- 400 a year, one in each welding carriage.
- Hangs an upright gearmotor in a deck opening and sets its pinion's distance from the gear below.
- Datum: the motor shaft's axis at the gearbox's face; y up, z along the shaft.
- Gearbox: 18 mm pilot, 2 mm high; M4 threads at x ±12, y -9 and +30 mm.
- Deck: top face at y 12.9 mm; opening 43 mm wide, centred on the shaft; M4 threads below at x ±25.5, z 4 mm.
- Gears: both start at z 9.1 mm. The pinion is 25 mm across; the gear's centre is at y -28.125 mm.
- A box wall stands at x +29.6 mm.
- Peak tooth load: 474 N sideways at y -11.25 mm, 173 N upward, both at z 16.1 mm, the middle of the teeth.
- The gears' centres must be right without shims.

The centre distance depends on one dimension of the bracket, from the pilot's bore to the faces that stand on the deck. I mill the bracket from 6061 and cut the bore and both shoulders in one set-up. A bent sheet would put a bend's tolerance into the mesh.

The plate is 8 mm thick, which leaves 1.1 mm to the gears. The lower motor screws lie partly behind the pinion's teeth, so all four are countersunk flush.

Below the deck it is 36 mm wide. The 3 mm fillets under the shoulders end at 21 mm from the middle, just inside the opening's 21.5, so the shoulders sit flat. They are 59 mm across and 10 mm high, with a vertical hole for an M4 screw in each. At peak, 474 N acts 24 mm under the seat: 11.4 N m, or 224 N over the 51 mm between screws. The 173 N upward tips the bracket about the shoulders' edge at the gearbox, 16.1 mm behind the load and only 4 mm behind the screws: 2.8 N m, or 348 N a screw. The worse screw carries 572 N, or 65 MPa, which is easy for M4.

The part in OpenSCAD (millimetres):

```openscad
// Motor bracket. Lies in x and y round the motor's shaft; y is up.

$fn = 96;
eps = 0.01;

CLEARANCE = 4.5;  // M4
SUNK_HEAD = 9;  // M4, ISO 10642
LEAD_IN = 0.4;
DECK_TOP = 66;
WHEEL_D = 50;
AXLE_Z = WHEEL_D / 2;
MODULE = 1.25;
GEAR_TEETH = 27;
PINION_TEETH = 18;
MOTOR_Z = AXLE_Z + MODULE * (GEAR_TEETH + PINION_TEETH) / 2;
MOTOR_PILOT = 18;
MOTOR_HOLES = [for (x = [-12, 12], y = [-9, 30]) [x, y]];
// motor bracket
MOUNT_T = 8;
MOUNT_W = 36;
MOUNT_SPAN = [-15, 37];
MOUNT_SHOULDER = [59, 10];
MOUNT_SCREW = 25.5;
CORNER_R = 3;

low = MOUNT_SPAN[0];
high = MOUNT_SPAN[1];
seat = DECK_TOP - MOTOR_Z;
top = seat + MOUNT_SHOULDER[1];

// Cutters go down from a face at z = 0.
module drilled(d, depth) {
    translate([0, 0, -depth - eps])
        cylinder(d = d, h = depth + 2 * eps);
}

module coned(inner, outer) {
    depth = (outer - inner) / 2;
    translate([0, 0, -depth])
        cylinder(r1 = inner / 2, r2 = outer / 2 + eps, h = depth + eps);
}

module countersunk(depth) {
    drilled(CLEARANCE, depth);
    coned(CLEARANCE, SUNK_HEAD);
}

module reamed(d, depth) {
    drilled(d, depth);
    coned(d, d + 2 * LEAD_IN);
}

module outline() {
    // Fillets where the shoulders meet the plate
    offset(r = -CORNER_R) offset(delta = CORNER_R)
        union() {
            // Plate with rounded corners
            offset(r = CORNER_R) offset(delta = -CORNER_R)
                translate([-MOUNT_W / 2, low])
                    square([MOUNT_W, high - low]);
            // Shoulders
            translate([-MOUNT_SHOULDER[0] / 2, seat])
                square(MOUNT_SHOULDER);
        }
}

difference() {
    linear_extrude(MOUNT_T) outline();

    mirror([0, 0, 1]) reamed(MOTOR_PILOT, MOUNT_T);

    for (p = MOTOR_HOLES)
        translate([p[0], p[1], MOUNT_T]) countersunk(MOUNT_T);

    for (s = [-1, 1])
        translate([s * MOUNT_SCREW, top, MOUNT_T / 2])
            rotate([-90, 0, 0]) drilled(CLEARANCE, MOUNT_SHOULDER[1]);
}
```
